- While an 18 kg wafer-cassette lift is being bolted to its frame, the frame's top edge carries the weight. This part links the lift's bracket to the clamp plate that rests on that edge.
- Datum: the bracket's top face for heights, the frame's face for distance out, the bracket's middle for sideways.
- Bracket: three M4 threads at height 0, 13 out, sideways −24, 0 and 24.
- Clamp plate: 80 wide, its front face 1.5 out, lower edge at height 21.5. It has clearance holes for M4 at heights 28 and 44, sideways ±30.5, and its screws reach 4.3 past it.
- Load: 18 × 9.81 = 177 N upward on the plate, at worst 4.5 behind the frame's face. The fitter keeps the lift from tipping.
- Room: a sheet cover begins 31 out.
- Clean air at 18 to 28 °C; isopropanol wipes. Yearly need: 150.

The load path is short: up from the bracket's screws, then into the clamp plate. An L does this in one piece, milled from 6061 flat bar.

The upright is 80 wide like the plate, 50 high and 6 thick, and is tapped right through for the plate's four M4 screws. With the load 4.5 behind the frame's face, the lever to the upright's middle is 9. Through a row of two holes the stress is 177 × 9 / (72 × 6² / 6) = 3.7 MPa, far below yield.

Its back stands 1.5 clear of the frame, so only the clamp plate touches the edge. The heel is 10 thick and reaches 18.5 out, well short of the cover. It leaves 2 between the M4 heads and the upright, and 2 beyond them.

The part in OpenSCAD (millimetres):

```openscad
// Hook angle. z = 0 is the bracket's top face and y = 0 its middle; x runs outward, with the frame's face at x = -31.
// MOUNT_X, HOOK_TOP and CLAMP_SCREWS count heights on the lift's own scale, where the bracket's top face is at 116.5.

$fn = 96;

CLEAR_4 = 4.5;
COL_Z = 51;  // the bracket's middle, on the lift's own scale
MOUNT_X = [8, 116.5];
HOOK_W = 80;
HOOK_TOP = 166.5;
HOOK_Y = [-29.5, -23.5];
HOOK_HEEL = [10, -12.5];
HOOK_SCREWS = [for (v = [-24, 0, 24]) [-18, v]];
CLAMP_SCREWS = [for (x = [144.5, 160.5], s = [-1, 1]) [x, COL_Z + s * 30.5]];
eps = 0.01;

function about(width, middle = 0) = [middle - width / 2, middle + width / 2];

module block(xs, ys, zs) {
    translate([min(xs), min(ys), min(zs)])
        cube([abs(xs[1] - xs[0]), abs(ys[1] - ys[0]), abs(zs[1] - zs[0])]);
}

// A through hole along +z, open at both ends.
module drill(d, depth) {
    translate([0, 0, -eps])
        cylinder(d = d, h = depth + 2 * eps);
}

difference() {
    union() {
        block(HOOK_Y, about(HOOK_W), [0, HOOK_TOP - MOUNT_X[1]]);
        block([HOOK_Y[0], HOOK_HEEL[1]], about(HOOK_W), [0, HOOK_HEEL[0]]);
    }

    for (p = HOOK_SCREWS)
        translate([p[0], p[1], 0])
            drill(CLEAR_4, HOOK_HEEL[0]);

    for (p = CLAMP_SCREWS)
        translate([HOOK_Y[0], p[1] - COL_Z, p[0] - MOUNT_X[1]])
            rotate([0, 90, 0])
                drill(4, HOOK_Y[1] - HOOK_Y[0]);
}
```
